Behind this cover lie the electrics of a wafer machine; an exhaust hose also draws the cabinet's air through it. Positions are from the middle of its opening, x to the right as seen from the machine's front.
- Opening: 750 × 540 in a polypropylene back wall 10 thick. The cover must be flush and need a tool.
- Behind the opening's left and right edges, two aluminium posts show 15 each, over the full height. They may be tapped.
- Exhaust stub: polypropylene, with a spigot of 29.9, at (−290, −210). The joint must be tight.
- A coded safety tag, 42 high and 25 wide, sits on the inside at (−325.5, 80). It has two M4 screws, 22 apart, one above the other.
- One person takes the cover off: at most 5 kg.
- Fitted at 20 °C, used up to 35 °C; wiped with alcohol and water.
- 40 a year.

A plain sheet does all of this. It is PP, because the exhaust stub can then be welded in tightly, and because 749 × 539 × 10 at 0.91 g/cm³ weighs only 3.7 kg. The 10 make it flush with the wall while it lies directly on the posts, and a seam of 0.5 runs all round.

Six M5 screws go into the posts, in the middle of the strip that each shows: x ±367, in rows 240 apart. A washer of 15 reaches just to the cover's edge. The sheet grows more than the aluminium frame, by about 0.13 mm per metre and kelvin. The corner screws lie √(367² + 240²) = 439 from the middle, so there it comes to 439 × 0.00013 × 15 = 0.86. Holes of 7 allow 1.

The stub's hole is 30, which leaves its spigot 0.1 before welding. The tag is screwed into two M4 threads in the sheet itself.

The part in CadQuery (millimetres):

```python
"""Rear cover."""

import cadquery as cq

WALL = 10
FLOATING = {4: 5.5, 5: 7}  # wide holes, in which warm PP grows past the frame's screws
CORNER_R = 2.5  # the cover's own corners
REAR_COVER_W, REAR_COVER_H, REAR_COVER_Z = 749, 539, 340
EXHAUST_HOLE = 30
EXHAUST_AT = (-290, -210)  # from the middle of the cover
BASE_Z = 40  # top of the machine's base plate, on which the posts stand; like the cover's 340, from the floor
POST, POST_X = 30, 375
INTERLOCK_W = 25
INTERLOCK_H = 18
INTERLOCK_GAP = 4
REAR_SWITCH = (-POST_X + POST / 2, BASE_Z + 380 - REAR_COVER_Z)
REAR_ACTUATOR = (REAR_SWITCH[0] + INTERLOCK_H + INTERLOCK_GAP + INTERLOCK_W / 2, REAR_SWITCH[1])
INTERLOCK_HOLES = [(REAR_ACTUATOR[0], REAR_ACTUATOR[1] + z) for z in (-11, 11)]

cover = (
    cq.Workplane("XZ")
    .rect(REAR_COVER_W, REAR_COVER_H)
    .extrude(-WALL)
    .edges("|Y")
    .fillet(CORNER_R)
)

# exhaust
cover = cover.cut(
    cq.Workplane("XZ").pushPoints([EXHAUST_AT]).circle(EXHAUST_HOLE / 2).extrude(-WALL)
)

# M4 threads for the interlock's actuator, right through
cover = cover.cut(
    cq.Workplane("XZ").pushPoints(INTERLOCK_HOLES).circle(4 / 2).extrude(-WALL)
)

# floating holes for the M5 screws into the rear posts
cover = cover.cut(
    cq.Workplane("XZ")
    .rarray(2 * (POST_X - 8), 240, 2, 3)
    .circle(FLOATING[5] / 2)
    .extrude(-WALL)
)

result = cover
```
